We need the front plate of a vacuum gripper that works face down. It holds 80 valves, 8 x 10 at 20 mm pitch about the centre, each of which must shut when about 0.05 l/s rushes through an uncovered hole and fall open by weight afterwards.

Each valve uses a 4 mm acetal ball (0.46 mN) and a push-in strainer, 8.1 across and 3.5 deep, whose mesh carries the ball 2.2 mm inside the plate's outer face. On that face a 172 x 222 foam mat is stuck, with 12.7 mm holes over the valves.

The other face closes a housing of the same outline, R6 corners. It presses on a felt and on an O-ring running 162 x 210 with R15 corners. M5 screws come through the housing at (±80, ±105) and reach 9 mm past its face. Vacuum is up to 75 kPa, in carton dust. Quantity: 500 a year.

The ball's weight sets the pocket. At 4.9 mm the ring round the ball is 6.3 mm², so 0.05 l/s passes at 7.9 m/s and pushes with about 0.47 mN, just over the weight. The gap of 0.45 mm a side keeps the ball free.

The ball rises 2 mm to a 90° cone, which it touches at two opposite points of a 2.8 mm circle, between the 1.8 mm outlet and the cone's 3.6 mm rim. Strainer, ball, lift and seat add up to about 8 mm. With a short outlet and a recess 13 wide and 1 deep, which spreads the air over the felt, the plate is 10 mm thick. That also takes the 9 mm of screw in through-tapped M5 holes outside the seal.

I mill it from 6061-T6 and anodise it black. Strainer bore, pocket and seat are all cut from the foam side, so they share one axis. The strainer's bore is 8.0 mm, a 0.1 mm press.

The seat is 0.02 mm oval, longer along the plate's width. On a round seat, 75 kPa on the 2.8 mm circle would hold a shut ball with 0.47 N, a thousand times its weight, so it would stay up when a load covers its hole and fall only once the vacuum is off. Through the oval a shut valve bleeds about 0.002 l/s of free air, so the pressure evens out under a covered hole and the ball drops. The 90° cutter makes the oval by moving 0.01 mm to each side of the axis; the pocket and the strainer's bore stay round.

The part in FreeCAD (millimetres):

```python
"""Suction plate, drawn foam side up: z = 0 is the face that closes the housing."""

import FreeCAD as App
import Part
from FreeCAD import Vector
from math import radians, sin, tan

M5 = (5, 0.8, 4.2)
WIDTH = 172
HEIGHT = 222
CORNER_R = 6
EDGE = 0.5
SCREW_X = 80
SCREW_Y = 105
PLATE_T = 10
COLUMNS = 8
ROWS = 10
PITCH = 20
BALL_D, BALL_LIFT, POCKET_D, OUTLET_D = 4, 2, 4.9, 1.8  # an acetal ball lifts at 0.05 l/s, so 4 l/s shut all 80
SEAT_D, SEAT_ANGLE, RECESS = 3.6, 90, (13, 1)  # the recess spreads each outlet's air over the felt
SEAT_OVAL = 0.02  # the seat is this much longer along X: a shut valve bleeds 0.002 l/s, and opens again once its hole is covered
SCREEN_D = 8
SCREEN_H = 3.5
MESH_T = 0.2
MESH_DOWN = 2
BALL_DOWN = MESH_DOWN + MESH_T + BALL_D / 2
SEAT_APEX = BALL_DOWN + BALL_LIFT + BALL_D / 2 / sin(radians(SEAT_ANGLE / 2))
SIDES = (-1, 1)
SCREWS = [(i * SCREW_X, j * SCREW_Y) for i in SIDES for j in SIDES]
VALVES = [((i - (COLUMNS - 1) / 2) * PITCH, (j - (ROWS - 1) / 2) * PITCH) for j in range(ROWS) for i in range(COLUMNS)]


def point(d, angle=118):
    """The length of a drill's point."""
    return d / 2 / tan(radians(angle / 2))


def turned(*profile):
    """A round body about Z, from (diameter, z) points."""
    points = [Vector(d / 2, 0, z) for d, z in profile]
    face = Part.Face(Part.makePolygon(points + points[:1]))
    return face.revolve(Vector(0, 0, 0), Vector(0, 0, 1), 360)


def pocket_tip():
    """How deep the pocket's drill goes, so that its cone meets the seat at SEAT_D."""
    return SEAT_APEX - point(SEAT_D, SEAT_ANGLE) + point(SEAT_D)


seat, pocket = PLATE_T - SEAT_APEX, PLATE_T - pocket_tip()

# the oval seat, from inside the outlet to inside the ball pocket
low, high = OUTLET_D / 2, BALL_D
ovals = [
    Part.Wire(Part.Ellipse(Vector(0, 0, seat + point(d, SEAT_ANGLE)), (d + SEAT_OVAL) / 2, d / 2).toShape())
    for d in (low, high)
]
oval = Part.makeLoft(ovals, True, True)

# recess, outlet, ball pocket and the screen's bore, with the seat added
valve = turned(
    (0, 0),
    (RECESS[0], 0),
    RECESS,
    (OUTLET_D, RECESS[1]),
    (OUTLET_D, pocket + point(OUTLET_D)),
    (POCKET_D, pocket + point(POCKET_D)),
    (POCKET_D, PLATE_T - SCREEN_H),
    (SCREEN_D, PLATE_T - SCREEN_H),
    (SCREEN_D, PLATE_T),
    (0, PLATE_T),
).fuse(oval).Solids[0]
valves = [valve.translated(Vector(x, y, 0)) for x, y in VALVES]
screws = [Part.makeCylinder(M5[0] / 2, PLATE_T, Vector(x, y, 0)) for x, y in SCREWS]

plate = Part.makeBox(WIDTH, HEIGHT, PLATE_T, Vector(-WIDTH / 2, -HEIGHT / 2, 0))
plate = plate.makeFillet(CORNER_R, [e for e in plate.Edges if e.BoundBox.ZLength > EDGE])
plate = plate.makeChamfer(EDGE, [e for e in plate.Edges if e.BoundBox.ZMax < EDGE])
plate = plate.cut(valves + screws)

result = plate
Part.show(result)
```
